Background: the link is the rear strut of the toggle in a pair of locking pliers. It carries 6.7 kN in compression when locked.

Datum: main pivot, x rearward, z up, tool locked.

1. Knee: 6.9 mm rivet at (27.5, -25.4), in a fork 5.16 mm wide inside.
2. Tail: centred at (98, 0). It turns against a screw's flat end at x = 104.8 and under a flat face 5 mm wide at z = 6.85.
3. A 4 mm spring pin, 10 mm long, crosses the tail's centre and runs in a guide tube with a slit 5.2 mm wide.
4. Lock stop: a release lever's floor at z = -33.5, near x = 65. The lever later tilts to lift the link, and the contact should move forward as it does. Its 3.9 mm pin crosses the link's plane at (80, -26) and must be cleared.
5. Opening stop: 42°, on the fork's floor, at z = -41.7 at x = 17 and rising rearward, with 2.3 mm corners.
6. Wet use, 8,000 a year.

Everything this link touches lies in one plane, so a flat profile does every job. It is blanked from 4.76 mm C45 plate, which passes the 5.2 mm slit and the 5.16 mm fork. The two holes are drilled and reamed, and the link is hardened and nickel plated.

The tail is an arc of 6.8 mm radius about the pin's hole. It keeps the same distance from the screw at every angle, with 0.05 mm under the flat face.

The sole is an arc of 28 mm radius. It meets the lever at x = 65.5 and rolls forward as the lever tilts. Behind it a hollow of 8 mm radius clears the lever's pin by 4 mm. In front of the knee a toe of 3 mm radius turns down onto the fork's floor and ends the opening.

The knee's eye has a 7.5 mm radius round a 7.0 mm hole, 0.1 mm over the rivet. Bearing there is 6,700 / (6.9 × 4.76) = 204 MPa.

The model, in CadQuery:

```python
"""Toggle link."""

import math
import cadquery as cq

HEEL = (-3, -38)
TAIL = (98, 0)
TOGGLE_ARM, PAST_CENTRE = 33, 1
THRUST = math.atan2(TAIL[1] - HEEL[1], TAIL[0] - HEEL[0])
KNEE = (HEEL[0] + TOGGLE_ARM * math.cos(THRUST) - PAST_CENTRE * math.sin(THRUST),
        HEEL[1] + TOGGLE_ARM * math.sin(THRUST) + PAST_CENTRE * math.cos(THRUST))


def ease(rows, x, column=1):
    """A size that runs smoothly from one row (x, size, ...) to the next."""
    x = min(max(x, rows[0][0]), rows[-1][0])
    for a, b in zip(rows, rows[1:]):
        if x <= b[0]:
            f = (x - a[0]) / (b[0] - a[0])
            return a[column] + (b[column] - a[column]) * f * f * (3 - 2 * f)


GRIP_W = 17.5
FIXED_T = 1.9
MOVING_T = 1.52
EYE_R = 7.5
LEVER_NOSE = 51
MOVING_BACK = [(-22, -53), (48, -36.5), (200, -57)]
LEVER_FLOOR = ease(MOVING_BACK, LEVER_NOSE) + 2 * MOVING_T
LINK_T, LINK_PLAY, TOE, SOLE_X, SOLE_R = 4.76, 0.05, (17, -29.4, 3), 65.5, 28
TAIL_R, SOLE_Z = GRIP_W / 2 - FIXED_T - LINK_PLAY, LEVER_FLOOR + LINK_PLAY
LINK_SIDE = [TOE, (*KNEE, EYE_R), (43, -36, -8), (SOLE_X, SOLE_Z + SOLE_R, SOLE_R), (SOLE_X + 5, SOLE_Z + 3.3, 3), (82, -22, -8),
             (*TAIL, TAIL_R), (*KNEE, EYE_R)]
PIN_D = 4
PIVOT_D = 7


def outline(arcs):
    """A closed wire from arcs (centre x, centre z, radius) and the tangents between them."""
    tangents = []
    for (ax, az, ra), (bx, bz, rb) in zip(arcs, arcs[1:] + arcs[:1]):
        run = math.hypot(bx - ax, bz - az)
        out = math.atan2(bz - az, bx - ax) - math.pi / 2 - math.asin((rb - ra) / run)
        c, s = math.cos(out), math.sin(out)
        tangents.append(((ax + ra * c, az + ra * s), (bx + rb * c, bz + rb * s)))
    first, end = tangents[0]
    side = cq.Workplane("XZ").moveTo(*first).lineTo(*end)
    for start, end in tangents[1:]:
        side = side.tangentArcPoint(start, relative=False).lineTo(*end)
    return side.tangentArcPoint(first, relative=False).close()


link = (
    outline(LINK_SIDE)
    .pushPoints([KNEE]).circle(PIVOT_D / 2)
    .pushPoints([TAIL]).circle(PIN_D / 2)
    .extrude(LINK_T / 2, both=True)
)

result = link
```
